Job: take the drive from the motor of a micro RC servo and pass it to a steel pinion on the same axis. Heights are from the deck below.

- Driving gear: 8 teeth, module 0.3, 20 degrees, shifted outward by 0.5 module, 5.25 mm away, from 0.1 to 1.35 mm high. It gives 2.7 mN m at stall and turns at 18,000 rpm.
- The steel pinion carries the wheel on its own eight teeth, turned down to 2.52 mm across. They are 0.57 mm thick at 1.2 mm radius, with roots at 1.95 mm. This seat runs from 0.15 to 0.95 mm.
- A bush flange 3.2 mm across and 1.05 mm high stands 6 mm from the axis, opposite the motor.
- The next wheel turns at 1.2 mm.
- Greased, dry surroundings. We make 30,000 a year and have no hob below module 0.3.

The centre distance leaves 35 - 8 = 27 teeth. Shifted inward by 0.5 module to suit the driver, the wheel is 8.4 mm across and passes the bush flange with 0.2 mm to spare.

Tooth force is 2.7 mN m / 1.2 mm = 2.3 N. On a 0.8 mm face that is about 36 MPa at the root, so brass will do and cuts quickly. The same 0.8 mm fills the pinion's seat and stays 0.25 mm under the next wheel.

A plain press on so thin a disc would be a doubtful drive. The bore is broached instead: 2.05 mm, with eight slots out to 2.5 mm that take the pinion's shortened teeth. The slots are 0.58 mm wide and clear the flanks. Only the tips press, by 0.02 mm, which centres the wheel without squeezing the pinion's bore. The blank is turned from bar before broaching and hobbing.

The part in FreeCAD (millimetres):

```python
"""First wheel. Its underside is at z = 0, which lies 0.15 mm above the deck."""

import math
import FreeCAD as App
import Part
from FreeCAD import Vector

MODULE = 0.3
PINION_TEETH = 8
WHEEL_TEETH = {1: 27, 2: 32, 3: 32, 4: 32}  # from the motor on; 4 is the output gear
PRESSURE_ANGLE = 20
SHIFT = 0.5  # outward on pinions, against undercut; inward on wheels
BACKLASH = 0.01  # off each gear's teeth
WHEEL_TIP_D = {n: MODULE * (teeth + 2 - 2 * SHIFT) for n, teeth in WHEEL_TEETH.items()}
SEAT_D = 2.5  # across the ends of the slots; the pinion's teeth are turned down to 0.02 more, and press here
WHEEL_BORE = 2.05
WHEEL_W = {1: 0.8, 2: 0.8, 3: 1.3}


def tan(degrees):
    return math.tan(math.radians(degrees))


def polar(radius, angle):
    return Vector(radius * math.cos(angle), radius * math.sin(angle), 0)


def gear_outline(teeth, shift, tip_d):
    """Involute teeth, the first one centred on +X."""
    alpha = math.radians(PRESSURE_ANGLE)
    pitch_r, tip_r = MODULE * teeth / 2, tip_d / 2
    base_r, root_r = pitch_r * math.cos(alpha), pitch_r - MODULE * (1.25 - shift)
    thickness = MODULE * (math.pi / 2 + 2 * shift * math.tan(alpha)) - BACKLASH

    def half_angle(r):
        roll = math.acos(min(base_r / r, 1))
        return thickness / (2 * pitch_r) + math.tan(alpha) - alpha - math.tan(roll) + roll

    start_r = max(base_r, root_r + 0.2 * MODULE)
    radii = (start_r, (start_r + tip_r) / 2, tip_r)
    foot_angle = half_angle(start_r)
    step = math.tau / teeth
    edges = []
    for k in range(teeth):
        middle = k * step
        flank = [polar(r, middle + half_angle(r)) for r in radii]
        other = [polar(r, middle - half_angle(r)) for r in radii]
        foot = polar(root_r, middle + foot_angle)
        other_foot = polar(root_r, middle - foot_angle)
        next_foot = polar(root_r, middle + step - foot_angle)
        edges += [
            Part.LineSegment(other_foot, other[0]).toShape(),
            Part.Arc(*other).toShape(),
            Part.Arc(other[2], polar(tip_r, middle), flank[2]).toShape(),
            Part.Arc(flank[2], flank[1], flank[0]).toShape(),
            Part.LineSegment(flank[0], foot).toShape(),
            Part.Arc(foot, polar(root_r, middle + step / 2), next_foot).toShape(),
        ]
    return Part.Face(Part.Wire(edges))


def half_pitch(number):
    """Degrees by which wheel 1 to 4 is turned, so that a gap faces its pinion."""
    return 180 / WHEEL_TEETH[number]


def wheel_bore_points(number):
    """The broached spline in a wheel, which takes the shortened teeth of its own pinion."""
    inner_r, half_width = WHEEL_BORE / 2, MODULE * (math.pi / 2 + 2 * SHIFT * tan(PRESSURE_ANGLE)) / 2
    points = []
    for k in range(PINION_TEETH):
        middle = k * math.tau / PINION_TEETH - math.radians(half_pitch(number))
        slot = [(inner_r, -math.asin(half_width / inner_r)), *((SEAT_D / 2, step * math.asin(half_width / SEAT_D)) for step in (-2, -1, 0, 1, 2)),
                (inner_r, math.asin(half_width / inner_r))]
        points += [polar(r, middle + turn) for r, turn in slot]
    return points


number = 1

height = Vector(0, 0, WHEEL_W[number])
wheel = gear_outline(WHEEL_TEETH[number], -SHIFT, WHEEL_TIP_D[number]).extrude(height)
points = wheel_bore_points(number)
bore = Part.Face(Part.makePolygon(points + [points[0]])).extrude(height)

result = wheel.cut(bore)
Part.show(result)
```
